- One of the two long members in the base frame of a wheeled picking cart.
- The frame is a flat rectangle. Its corner centres, over the castors, are 1,100 mm apart along this member and 900 mm across.
- At each end it meets a 30 mm square cross member at a right angle, with tops and bottoms flush. A leg stands under each corner and a pipe socket on top.
- No open ends may show: hands and wet boxes pass close by.
- Worst load: a picker stands on it in the middle, 1,000 N.
- The finished frame is coated in one piece.
- Indoor use, washed now and then.
- 240 a year.

The cross members set the height at 30 mm, so I take 30 × 30 × 2 mm square tube in S235 and saw it to length.

Held only at its ends, it sees 1,000 × 1,100 / 4 = 275,000 N·mm when somebody stands on it. With a section modulus of 1,860 mm³ that is 148 MPa, against a yield of 235. The stiff corners reduce it further.

Both ends are mitred at 45°. The joint then closes both tubes without caps, and the weld runs all round a square corner on which leg and socket can stand. The long side measures 1,130 mm and the short one 1,070.

Closing the tube traps air, which would blow through the last bit of weld. A 4.5 mm hole in the underside, 275 mm from the middle, lets it out. Underneath, it also stays out of sight and lets water drain.

The model, in FreeCAD:

```python
"""Side tube."""

import FreeCAD as App
import Part
from FreeCAD import Vector

CART_L = 1100
TUBE = 30
TUBE_WALL = 2
TUBE_R = 3
TUBE_VENT = 4.5  # lets the air out in welding


def outline(points, z):
    corners = [Vector(x, y, z) for x, y in points]
    return Part.Face(Part.makePolygon([*corners, corners[0]]))


def mirrored(points):
    """The right half of an outline, closed by its left half."""
    return [*points, *[(-x, y) for x, y in reversed(points)]]


def rounded_bar(length, width, radius):
    bar = Part.makeBox(length, width, width, Vector(-length / 2, -width / 2, -width / 2))
    return bar.makeFillet(radius, [e for e in bar.Edges if e.BoundBox.XLength > length / 2])


length = CART_L

tube = rounded_bar(length + 2 * TUBE, TUBE, TUBE_R)
tube = tube.cut(rounded_bar(length + 2 * TUBE, TUBE - 2 * TUBE_WALL, TUBE_R - TUBE_WALL))

mitre = outline(mirrored([(length / 2 + TUBE, -TUBE), (length / 2 - TUBE, TUBE)]), -TUBE)
tube = tube.common(mitre.extrude(Vector(0, 0, 2 * TUBE)))

tube = tube.cut(Part.makeCylinder(TUBE_VENT / 2, 8, Vector(length / 4, 0, -TUBE / 2 - 4)))

result = tube
Part.show(result)
```
